The mask holder of a mask aligner hangs in a telescopic drawer, and this guide joins its right edge to the runner, on which it slides 75 mm by hand, without grease. From the holder's centre and underside, the runner's flange lies between 84 in front and 66 behind when shut; it is 5.9 thick with its top 7.8 down and its inner edge 73 out, but cut back to 76.5 over its front 16, the web below it begins 76.5 out, and a crossbar 8 deep at its front end has its top 18.2 down. The housing's mouth ends 80.5 out and 80.5 behind, with a corner radius of 5.5, and must stop the drawer there; a pin on the far side pushes the holder over with 30 N, a wafer chuck reaches 65 out, the drawer's front plate is fixed to the guide 84 in front, two M4x16 countersunk screws come down through the 9 thick holder, 75 out and 62 in front and behind, and 40 are needed a year.

The guide has to grip the runner's flange from above and below, so it is a bar with a web and a tongue, milled from 6061 flat. It slides dry, so it is hard anodised.

The groove is 6.1 high for the 5.9 flange, which leaves room for the coats. Web and tongue are 150 long. The flange's front 16 are cut back, so with the drawer 75 out the tongue still holds 59 of it.

The bar above is 13.9 wide and 7.8 thick. Its side stands 0.1 from the housing and meets it before the groove's sides touch the runner, so the 30 N go into the wall. Its rear end meets the end of the mouth and stops the drawer. The outer corner is cut back by 7 to miss the mouth's radius. The holder's two screws go 7 into M4 threads through the bar, and end 0.8 above the flange.

The inner face lies 66.5 out, 1.5 clear of the chuck.

An M3 screw in the sole, 1.75 behind the middle, stops the pull: its 5.5 head meets the runner's crossbar after 75 mm. Another M3 thread in the web's front end takes the drawer's front plate.

The part in CadQuery (millimetres):

```python
"""Right guide, about a point on the holder's underside, 75 to the right of its centre; x points to the rear, y toward the centre and z up."""

import cadquery as cq

PITCH = {2: 0.4, 3: 0.5, 4: 0.7, 5: 0.8, 6: 1, 8: 1.25, 10: 1.5, 12: 1.75}
CAP_HEAD = {2: 3.8, 3: 5.5, 4: 7, 5: 8.5, 6: 10, 8: 13}


def both(size, middle=0):
    return middle - size, middle + size


DRAW = 150
STAGE_BORE = 160
FLOOR_Z = 137
FLOOR_RIM = 5
HOUSING_Z = FLOOR_Z + FLOOR_RIM
HOUSING_H = 124
RIM_GAP = 0.2  # the holder glides over the housing
HOLDER_Z = HOUSING_Z + HOUSING_H + RIM_GAP
GUIDE_Y, GUIDE_NOSE, GUIDE_SCREW_X = 75, -96, both(62)
MOUTH_HALF, GUIDE_PLAY, DRAW_STAGE = STAGE_BORE / 2 + 0.5, 0.1, DRAW / 2
RUNNER_Z, RUNNER_X, RUNNER_WEB, RUNNER_BAR, RUNNER_BAR_H = 240, (-84, 66), (76.5, 79.6), 8, 8
FLANGE_Y, FLANGE_Z, RUNNER_PLAY = (73, 83.9), (12.5, 18.4), 0.2  # of the runner; the play in its grooves leaves room for the coats
GUIDE_WEB, GUIDE_Z = (66.5, FLANGE_Y[0] - 0.2), RUNNER_Z + RUNNER_BAR_H + 0.5
GUIDE_STOP = (RUNNER_X[0] + RUNNER_BAR + DRAW_STAGE + CAP_HEAD[3] / 2, 69.6)
PULL_Z = 253.5


def tap(workplane, size, depth):
    """Blind threads, with the tap drill three pitches deeper."""
    thread = workplane.circle(size / 2).extrude(depth)
    drill = workplane.circle(round(size - PITCH[size], 1) / 2).extrude(depth + 3 * PITCH[size])
    return thread.union(drill)


front, back = RUNNER_X
inner, web, tongue, flank, middle = (GUIDE_Y - y for y in (*GUIDE_WEB, RUNNER_WEB[0] - 0.2, MOUTH_HALF - GUIDE_PLAY, GUIDE_STOP[1]))
sole, low, high = (z - HOLDER_Z for z in (GUIDE_Z, RUNNER_Z + FLANGE_Z[0] - RUNNER_PLAY, RUNNER_Z + FLANGE_Z[1]))

guide = (
    cq.Workplane("XY", origin=(0, 0, high))
    .polyline([(GUIDE_NOSE, inner), (MOUTH_HALF, inner), (MOUTH_HALF, web), (MOUTH_HALF - 7, flank), (GUIDE_NOSE, flank)])
    .close()
    .extrude(-high)
    .edges("|Z").edges("<X").edges(">Y")
    .fillet(2)
    .faces(">Z").workplane(origin=(0, 0, 0))
    .pushPoints([(x, 0) for x in GUIDE_SCREW_X])
    .hole(4)
)

# Web, tongue, and the threads of the stop screw and the drawer's front
rail = (
    cq.Workplane("YZ", origin=(front, 0, 0))
    .polyline([(inner, sole), (tongue, sole), (tongue, low), (web, low), (web, high), (inner, high)])
    .close()
    .extrude(back - front)
)
guide = (
    guide.union(rail)
    .cut(tap(cq.Workplane("XY", origin=(GUIDE_STOP[0], middle, sole)), 3, 7))
    .cut(tap(cq.Workplane("YZ", origin=(front, middle, PULL_Z - HOLDER_Z)), 3, 7))
)

result = guide
```
